This part ties the rear of a tracked dumper's chassis together and backs up the lugs of its lift ram. Measure x forward from the sprocket axis, y from the centre plane, z from the ground.

- Two ram lugs, 10 mm thick, at y ±39 to ±49. Their rear ends lie at x 110, from z 141 to 190.
- The chassis floor, 6 mm, with its rear edge at x 110 and its top at z 141.
- Two chassis sides, 8 mm, at y ±150 to ±158, with their lower edges at z 135. They run on past this place in both directions.
- Two motor plates, with inner faces at y ±183, there to be braced from z 95 to 231.

The ram pushes back and down on the lugs with 28 kN, at 7° to 52° from level. Travel motors fill the space behind x 56. Stay 85 mm off the ground. Mud and stones reach it. We need 600 a year.

The floor is welded along the lugs and takes the ram's level thrust in its own plane. What is left for this part is the downward share, 28 × sin 52° = 22 kN, carried across to the chassis sides. A plate standing on edge does that best.

I laser-cut it from 12 mm S355. Between the sides it stands from z 95 to 190, as high as the lugs. Each lug brings 11 kN, 106 mm from the nearest side: 1.2 kN·m on 12 × 95² / 6 = 18,000 mm³, or 65 MPa.

Two open slots, 8.6 mm wide, let the chassis sides drop in from above. The 40 mm below them runs through unbroken from one motor plate to the other. Outside the slots the plate rises to z 231, so each motor plate gets a weld 136 mm long. The part is flat and needs no bending, and the slots locate it for welding.

The model, in build123d:

```python
"""Cross plate. Here x = 0 is its front face, which lies 110 mm ahead of the sprocket axis, against the floor and the lugs; y and z are the brief's."""

import math
from build123d import *

SEAM = 0.3  # play on each face of a chassis side in its slot
TRACK_Y = 255
MOTOR_PLATE_T = 15
FRAME_W = 114
FRAME_T = 5
FRAME_TOP = 236
FRAME_IN_Y = TRACK_Y - FRAME_W / 2
SIDE_Y = 158
PLATE_T = 8
FLOOR_Z = 135
CROSS_LOW = FLOOR_Z - 40
CROSS_TOP = 190
CROSS_T = 12


def polar(centre, radius, angle):
    return centre[0] + radius * math.cos(math.radians(angle)), centre[1] + radius * math.sin(math.radians(angle))


def heading(a, b):
    return math.degrees(math.atan2(b[1] - a[1], b[0] - a[0]))


def beside(start, angle, along, off=0):
    """The place so far along a slanted line, and so far to its left."""
    return polar(polar(start, along, angle), off, angle + 90)


def contour(*circles):
    """A face whose edge runs anticlockwise round circles (x, y, r) like a belt: r < 0 is a hollow, no r a corner."""
    circles = [(*c, 0)[:3] for c in circles]
    ways = [heading(a, b) - math.degrees(math.acos((a[2] - b[2]) / math.dist(a[:2], b[:2]))) for a, b in zip(circles, circles[1:] + circles[:1])]
    edges = []
    for k, c in enumerate(circles):
        before, after, following = ways[k - 1], ways[k], circles[(k + 1) % len(circles)]
        if c[2]:
            turn = (after - before) % 360 - 360 * (c[2] < 0)
            edges.append(Edge.make_three_point_arc(*(polar(c, c[2], a) for a in (before, before + turn / 2, after))))
        edges.append(Edge.make_line(polar(c, c[2], after), polar(following, following[2], after)))
    return Face(Wire(edges))


def rounded(*corners, r=0):
    """A polygon (x, y) or (x, y, radius) with rounded corners."""
    if sum(a[0] * b[1] - a[1] * b[0] for a, b in zip(corners, corners[1:] + corners[:1])) < 0:
        corners = corners[::-1]
    circles = []
    for a, b, c in zip(corners[-1:] + corners, corners, corners[1:] + corners[:1]):
        turn = (heading(b, c) - heading(a, b) + 180) % 360 - 180
        radius = math.copysign((*b, r)[2], turn)
        circles.append((*beside(b, heading(a, b), -radius * math.tan(math.radians(turn / 2)), radius), radius))
    return contour(*circles)


y, top = FRAME_IN_Y - MOTOR_PLATE_T, FRAME_TOP - FRAME_T
inner, outer = SIDE_Y - PLATE_T - SEAM, SIDE_Y + SEAM
half = [(y, CROSS_LOW), (y, top), (outer, top), (outer, FLOOR_Z), (inner, FLOOR_Z), (inner, CROSS_TOP)]
with BuildPart() as plate:
    with BuildSketch(Plane.YZ):
        add(rounded(*half, *[(-u, z) for u, z in half[::-1]]))
    extrude(amount=-CROSS_T)

result = plate.part
```
